A gripper counts its motor's turns with a second magnet, 3 across and 1 thick, on a wheel that runs at 450 rpm without load beside the motor shaft. Heights are from the encoder board: the shaft's brass pinion has 30 teeth of module 0.3 between 5.0 and 7.8, a fixed wall lies at 7.1, and from that wall a 3 mm pin, 10.5 from the shaft, hangs down to 3.8 with a 3 x 7 x 3 ball bearing on its end (inner ring 4.3 across). The wheel must make three quarters of a turn for each turn of the shaft, hold the magnet about 2.4 above the board, and run freely without grease when the motor is warm; 300 are made a year.

The ratio gives 40 teeth. Acetal suits them: it runs dry on brass and weighs little. It also grows when warm, so the teeth are cut small, with a profile shift of -0.25 and 0.08 of backlash.

The wheel is 4.4 high and stays 0.3 below the wall. Its teeth are only 1.6 wide, because they carry no load, and stand at the top where the pinion is. The hub below is 9 across, inside the tooth roots, so the hob runs out freely.

Bearing and magnet are pressed into seats 0.07 small, a tightness that the soft plastic accepts. The bearing's outer ring rests on a narrow ledge. A 6 mm relief under it, 0.4 deep, keeps the turning plastic off the inner ring and the fixed pin. The magnet sits flush with the underside. Both seats are turned from one side, so the magnet runs true over its encoder.

The part in CadQuery (millimetres):

```python
"""Counter wheel. Its underside is at z = 0, which is 2.4 above the encoder board."""

from math import acos, cos, degrees, hypot, pi, radians, sin, tan
import cadquery as cq

B683 = (3, 7, 3, 4.3)
COUNTER_TEETH = 40
COUNTER_BACKLASH = 0.08
COUNTER_SHIFT = -0.25  # the wheel is cut small, so that it runs free when warm
COUNTER_HUB_D = 9
COUNTER_H = 4.4
COUNTER_W = 1.6
COUNTER_TIGHT = 0.07
SMALL_MAGNET_D, SMALL_MAGNET_H = 3, 1
MODULE = 0.3
EYE_LIP = 6


def polar(r, angle):
    return r * cos(radians(angle)), r * sin(radians(angle))


COUNTER_D = MODULE * (COUNTER_TEETH + 2 + 2 * COUNTER_SHIFT)
COUNTER_SEAT, COUNTER_FLOOR, COUNTER_MAGNET_HOLE = B683[1] - COUNTER_TIGHT, COUNTER_H - B683[2], SMALL_MAGNET_D - COUNTER_TIGHT
COUNTER = [(COUNTER_MAGNET_HOLE / 2, 0), (COUNTER_HUB_D / 2, 0), (COUNTER_HUB_D / 2, COUNTER_H - COUNTER_W), (COUNTER_D / 2, COUNTER_H - COUNTER_W),
           (COUNTER_D / 2, COUNTER_H, 0.2), (COUNTER_SEAT / 2, COUNTER_H, 0.3), (COUNTER_SEAT / 2, COUNTER_FLOOR), (EYE_LIP / 2, COUNTER_FLOOR),
           (EYE_LIP / 2, SMALL_MAGNET_H), (COUNTER_MAGNET_HOLE / 2, SMALL_MAGNET_H)]


def broken(points):
    """The corners of a half section, with its chamfers."""
    corners = []
    for before, (r, z, *size), after in zip(points[-1:] + points, points, points[1:] + points[:1]):
        for other in (before, after) if size else ():
            step = size[0] / hypot(other[0] - r, other[1] - z)
            corners.append((r + (other[0] - r) * step, z + (other[1] - z) * step))
        if not size:
            corners.append((r, z))
    return corners


def half_section(points):
    return cq.Workplane("XZ").polyline(broken(points)).close()


def gear_outline(teeth, shift, root_r, tip_r, thicker=0.0):
    """Involute teeth of 20 degrees, the first on +x."""
    pitch_r, pressure = MODULE * teeth / 2, radians(20)
    base_r = pitch_r * cos(pressure)

    def half(r):
        roll = acos(min(base_r / r, 1))
        thickness = MODULE * (pi / 2 + 2 * shift * tan(pressure)) + thicker
        return degrees(thickness / (2 * pitch_r) + tan(pressure) - pressure - tan(roll) + roll)

    flank = [(r, half(r)) for r in (root_r, (root_r + tip_r) / 2, tip_r)]
    outline = cq.Workplane("XY")
    for k in range(teeth):
        turn = 360 * k / teeth
        rising = [polar(r, turn - a) for r, a in flank]
        falling = [polar(r, turn + a) for r, a in flank[::-1]]
        outline = outline.lineTo(*rising[0]) if k else outline.moveTo(*rising[0])
        outline = outline.threePointArc(*rising[1:]).lineTo(*falling[0]).threePointArc(*falling[1:])
    return outline.close()


def tooth_gaps(teeth, shift, tip_d, height, backlash=0.0):
    """What the hob takes from a blank."""
    gear = gear_outline(teeth, shift, tip_d / 2 - 2.25 * MODULE, tip_d / 2 + 0.01, -backlash).extrude(height)
    return cq.Workplane("XY").circle(tip_d / 2 + MODULE).extrude(height).cut(gear)


wheel = half_section(COUNTER).revolve(360, (0, 0), (0, 1))
wheel = wheel.cut(tooth_gaps(COUNTER_TEETH, COUNTER_SHIFT, COUNTER_D, COUNTER_H, COUNTER_BACKLASH))

result = wheel
```
